Three hand levers drive the head of a mill-drill through this piece, which slides on a 12 mm shaft and, when pushed in, also couples a worm wheel for fine feed. From a retaining ring at the shaft's outer end, measured inward, a 4 mm key stands 1.5 mm proud from 5 to 23 mm, two round detent grooves lie at 19.5 and 23 mm, the wheel's five dogs begin at 28.5 mm (3 mm high, 24 mm across, with gaps of 36.2°), and the gearbox face is at 32.5 mm. The levers are 8 mm rods with M8 ends and grips centred about 123 mm along them from the axis; hands need 40 mm of room from the gearbox face, the torque is 9.1 N·m, and 3,000 are needed a year.

The detent grooves are 3.5 mm apart, which is the stroke: 3 mm of dog engagement and 0.5 mm of air when pulled out. I turn the hub from C45, 45 mm across and 25 mm long, with five matching dogs on its inner face. A sprung 5 mm ball, set between two levers, drops into the grooves.

Levers standing square to the shaft would pass about 17 mm from the gearbox, too close for knuckles. I lean them 18° outward, which puts the middle of the grips some 55 mm clear. The hub's outer part is a cone of the same angle, so each M8 hole enters a face square to the drill.

The key carries 9.1 N·m/6 mm = 1.5 kN. One lever stands over the keyway, and its 6.8 mm tapping hole takes 5.8 mm out of each wall; of the 14 mm between the key's round ends 8.2 mm are left to bear, 1.5 mm high. That makes 123 MPa, still well under the 305 MPa or so at which C45 yields. The dog gaps are 0.4° wider than the dogs, so they slip in easily; the price is a little lost motion in the fine feed.

The model, in FreeCAD:

```python
"""Feed hub. The three rods stand square on its cone.

z = 0 is the inner face, from which the dogs reach down to z = -3; z rises outward, to the end at z = 25 that meets the retaining ring.
"""

import FreeCAD as App
import Part
from FreeCAD import Vector
from math import cos, radians, sin, tan

UP = Vector(0, 0, 1)
LEFT = Vector(-1, 0, 0)
TAP_DRILL = {3: 2.5, 4: 3.3, 5: 4.2, 6: 5, 8: 6.8, 10: 8.5, 12: 10.2}
KEY_WIDTH, KEY_WAY = 4, 1.8  # DIN 6885 A; way: how deep it lies in the hub
FEED_SHAFT_D = 12
HUB_KEY_PLAY = 0.03
HUB_L = 25
HUB_D = 45
HUB_RIM = 10
DOGS = 5
DOG_H = 3
DOG_D = 24
DOG_GAP = 36.2
DETENT_AT = 5.5
DETENT_BORE = 5.1
DETENT_TAP_L = 8.5
ROD_LEAN = 18
ROD_ROOT = 10
ROD_START = 11
ROD_D = 8
EDGE_R = 1
OVERCUT = 1


def polar(radius, angle, z=0):
    return Vector(radius * cos(radians(angle)), radius * sin(radians(angle)), z)


# Each place is a point and the direction of its axis
SHAFT = (Vector(0, 0, 0), UP)
DETENT = (Vector(0, 0, DETENT_AT), LEFT)
RODS = []
for k in range(3):
    way = polar(cos(radians(ROD_LEAN)), 120 * k, sin(radians(ROD_LEAN)))
    RODS.append((Vector(0, 0, ROD_ROOT) + way * ROD_START, way))


def bore(part, d, z0, z1, places):
    for point, way in places:
        part = part.cut(Part.makeCylinder(d / 2, z1 - z0, point + way * z0, way))
    return part


def keyway(part, bore_d, z0, z1, play=0):
    width = KEY_WIDTH + play
    return part.cut(Part.makeBox(bore_d / 2 + KEY_WAY, width, z1 - z0, Vector(0, -width / 2, z0)))


def dogs(part, z0, angle):
    """Cuts the gaps of a face clutch."""
    for k in range(DOGS):
        middle, half = angle + 360 * k / DOGS, DOG_GAP / 2
        corners = [
            polar(2, middle - half, z0),
            polar(DOG_D, middle - half, z0),
            polar(DOG_D, middle + half, z0),
            polar(2, middle + half, z0),
        ]
        gap = Part.Face(Part.makePolygon(corners + corners[:1]))
        part = part.cut(gap.extrude(Vector(0, 0, DOG_H)))
    return part


radius, face = HUB_D / 2, HUB_D / 2 - (HUB_L - HUB_RIM) * tan(radians(ROD_LEAN))

# The rounded edge between the cone and the end face
lean = radians(ROD_LEAN)
middle = radians((90 + ROD_LEAN) / 2)
tangent = EDGE_R / tan(middle)
centre = Vector(face - tangent, 0, HUB_L - EDGE_R)
on_cone = centre + Vector(cos(lean), 0, sin(lean)) * EDGE_R
on_arc = centre + Vector(cos(middle), 0, sin(middle)) * EDGE_R
on_end = centre + Vector(0, 0, EDGE_R)

outline = Part.makePolygon([
    on_end,
    Vector(0, 0, HUB_L),
    Vector(0, 0, -DOG_H),
    Vector(DOG_D / 2, 0, -DOG_H),
    Vector(DOG_D / 2, 0, 0),
    Vector(radius - 1, 0, 0),
    Vector(radius, 0, 1),
    Vector(radius, 0, HUB_RIM),
    on_cone,
])
edge = Part.Arc(on_cone, on_arc, on_end).toShape()
hub = Part.Face(Part.Wire(outline.Edges + [edge])).revolve(Vector(0, 0, 0), UP, 360)

hub = bore(hub, FEED_SHAFT_D, -DOG_H, HUB_L, [SHAFT])
hub = dogs(hub, -DOG_H, 0)
hub = keyway(hub, FEED_SHAFT_D, -DOG_H, HUB_L, HUB_KEY_PLAY)
hub = bore(hub, ROD_D, 0, HUB_D / 2, RODS)
hub = bore(hub, TAP_DRILL[ROD_D], -ROD_START, 0, RODS)
hub = bore(hub, DETENT_BORE, 0, HUB_D / 2 + OVERCUT, [DETENT])
hub = bore(hub, 6, HUB_D / 2 - DETENT_TAP_L, HUB_D / 2 + OVERCUT, [DETENT])

result = hub.removeSplitter()
Part.show(result)
```
